Design the rear half of a tilting camera housing for a drone. It swings through 90°, lens from level to straight down. Datum: middle of the tilt axis; x along it to the right, y up, z backward; the halves meet at z 0. All in mm.

- Front half: 21.4 wide, 15 high, corners of 3.6 radius, wall 1.1. Its screw bosses end at z 0, at (7.2, 3.2) and (-7.2, -3.2), for 1.4 x 5 screws with heads 2.7 across.
- Pivot pins 5.0 across, in bearings 5.2 across, are shared with the front half and end at x ±12.9. The left one passes a 0.8 lead. On the right, a hexagon 4.0 across flats goes on to x 16.0 for a gear.
- Camera: 8.5 square, centred on the axes; its back lies at z 0.6 and carries a foam pad 5 x 8 and 2 thick, to be squeezed by about a third.
- The drone's deck lies 9.5 above the axis, and a wall 10 behind it.
- Yearly need: 100,000.

The deck, only 9.5 mm above the axis, decides the shape. The cup is 6.5 mm deep. With sharp edges its upper corner would swing at √(6.5² + 7.2²) = 9.7 mm and strike the deck halfway through the tilt. Rounding the rear edge to 3 mm brings that down to 8.6 mm.

It is an ABS moulding with a 1.1 mm wall and carries the other half of each pivot pin, with the lead's bore on the left and the hexagon on the right.

Two tubes sink the screw heads to 2.0 mm from the joint. That leaves 3 mm of thread in the front half and nothing outside to catch. Two lugs reach 1 mm into the front half and set the halves to each other in height, within 0.15 mm. Sideways only the screws do so, within 0.15 mm in their 1.7 mm holes; that shift only moves the pin halves along their axis. But the same play lets the halves twist by 0.15 / √(7.2² + 3.2²) = 0.019 rad, which the lugs don't stop. At x 12 the pin halves would then be 0.23 mm out of line, more than the 0.2 mm of play in their bearings, and could bind. So a jig must clamp both pins with their halves in line while the screws are tightened.

Two pins, 1.8 mm across, end at z 1.95 and press the foam by 0.65 mm, a third of its thickness. The foam takes up the tolerances and keeps the camera on its seat.

The part in FreeCAD (millimetres):

```python
"""Pod back. Opens toward -z; in the drone its z points back and its y up."""

import math
import FreeCAD as App
import Part
from FreeCAD import Vector

DRAFT = 1.0
SMALL_CLEAR = 1.7
SMALL_ROOM = 3.1
POD_HALF = 10.7
POD_H = 15.0
POD_BACK = 6.5
PIN_D = 5.0
PIN_BORE = 2.6
PIN_HEX = 4.0
POD_SCREWS = [(7.2, 3.2), (-7.2, -3.2)]
CAMERA_BACK, CAMERA_PAD, CAMERA_SQUEEZE = 0.6, (5.0, 8.0, 2.0), 0.65  # behind the pod's joint; two pins press a foam pad onto it, which holds the camera on its seat
GEAR_X = 12.9
GEAR_W = 2.8
SIDES = (1, -1)


def lean(height, degrees=DRAFT):
    return abs(height) * math.tan(math.radians(degrees))


def sketch(plan, z=0.0, inset=0.0):
    """The plan as a wire at height z, drawn in by inset."""
    x0, x1, y0, y1, r = plan
    x0, x1, y0, y1 = x0 + inset, x1 - inset, y0 + inset, y1 - inset
    if r == 0:
        return Part.makePolygon([Vector(x0, y0, z), Vector(x1, y0, z), Vector(x1, y1, z), Vector(x0, y1, z), Vector(x0, y0, z)])
    r -= inset
    arcs = []
    for x, y, start in [(x1 - r, y0 + r, -90), (x1 - r, y1 - r, 0), (x0 + r, y1 - r, 90), (x0 + r, y0 + r, 180)]:
        angles = [math.radians(start + turn) for turn in (0, 45, 90)]
        arcs.append([Vector(x + r * math.cos(a), y + r * math.sin(a), z) for a in angles])
    edges = []
    for (start, middle, end), following in zip(arcs, arcs[1:] + arcs[:1]):
        edges.append(Part.Arc(start, middle, end).toShape())
        edges.append(Part.LineSegment(end, following[0]).toShape())
    return Part.Wire(edges)


def block(x0, x1, y0, y1, r=0.0):
    (x0, x1), (y0, y1) = sorted((x0, x1)), sorted((y0, y1))
    return x0, x1, y0, y1, r


def centred(x, y, w, l, r=0.0):
    return block(x - w / 2, x + w / 2, y - l / 2, y + l / 2, r)


def drafted(plan, root, tip, draft=DRAFT, inset=0.0):
    """A solid with the plan at height root, which narrows toward height tip."""
    return Part.makeLoft([sketch(plan, root, inset), sketch(plan, tip, inset + lean(tip - root, draft))], True, True)


def bosses(places, d, root, tip, draft=DRAFT):
    """Round bosses that are d across at their tip."""
    return [Part.makeCone(d / 2, d / 2 + lean(root - tip, draft), root - tip, Vector(x, y, tip)) for x, y in places]


POD = centred(0, 0, 2 * POD_HALF, POD_H, 3.6)
POD_BACK_CUP = (POD_BACK, 3, 3.0)
POD_SEAT = 2.0  # from the pod's joint to the screw heads


def pod_cup(depth, draft, edge, sunk=0.0):
    top = depth - sunk
    cup = drafted(POD, 0, top, draft, sunk)
    rim = [e for e in cup.Edges if abs(e.CenterOfMass.z - top) < 1e-3]
    return cup.makeFillet(max(edge - sunk, 0.3), rim)


def pod_pins():
    """Half of each pivot pin: the left one is hollow for the lead, the right one ends in a hexagon for the wheel."""
    pins = Part.makeCylinder(PIN_D / 2, 2 * GEAR_X, Vector(-GEAR_X, 0, 0), Vector(1, 0, 0))
    radius = PIN_HEX / 2 / math.cos(math.radians(30))
    points = [Vector(GEAR_X, radius * math.cos(math.radians(60 * i)), radius * math.sin(math.radians(60 * i))) for i in range(6)]
    length = GEAR_W + 0.3
    hexagon = Part.Face(Part.makePolygon(points + points[:1])).extrude(Vector(length, 0, 0))
    end = [e for e in hexagon.Edges if abs(e.CenterOfMass.x - GEAR_X - length) < 1e-3]
    hexagon = hexagon.makeChamfer(0.3, end)
    upper = Part.makeBox(40, 10, 10, Vector(-20, -5, 0))
    return pins.fuse(hexagon).common(upper).removeSplitter()


def pod_shell(depth, draft, edge):
    shell = pod_cup(depth, draft, edge).fuse(pod_pins()).removeSplitter()
    shell = shell.cut(pod_cup(depth, draft, edge, 1.1))
    bore = Part.makeCylinder(PIN_BORE / 2, GEAR_X + 1, Vector(0, 0, 0), Vector(-1, 0, 0))
    return shell.cut(bore).removeSplitter()


back = pod_shell(*POD_BACK_CUP)

inside = bosses(POD_SCREWS, SMALL_ROOM + 1.8, POD_BACK, 0)
inside += bosses([(0, 3), (0, -3)], 1.8, POD_BACK, CAMERA_BACK + CAMERA_PAD[2] - CAMERA_SQUEEZE)
inside += [drafted(block(-s * 4.6, -s * 5.8, s * 4.8, s * POD_H / 2), POD_BACK, 0) for s in SIDES]
room = pod_cup(*POD_BACK_CUP, 0.5)
back = back.multiFuse([shape.common(room) for shape in inside]).removeSplitter()

lugs = [drafted(block(-s * 4.72, -s * 5.68, s * 4.95, s * (POD_H / 2 - 1.25)), 0, -1.0, 3) for s in SIDES]  # lugs that set the halves in height
back = back.multiFuse(lugs).removeSplitter()

for x, y in POD_SCREWS:
    mouth = (SMALL_ROOM + 0.15) / 2
    depth = POD_BACK + 0.1 - POD_SEAT
    back = back.cut(Part.makeCone(mouth - lean(depth), mouth, depth, Vector(x, y, POD_SEAT)))
    back = back.cut(Part.makeCylinder(SMALL_CLEAR / 2, POD_SEAT, Vector(x, y, 0)))

result = back.removeSplitter()
Part.show(result)
```
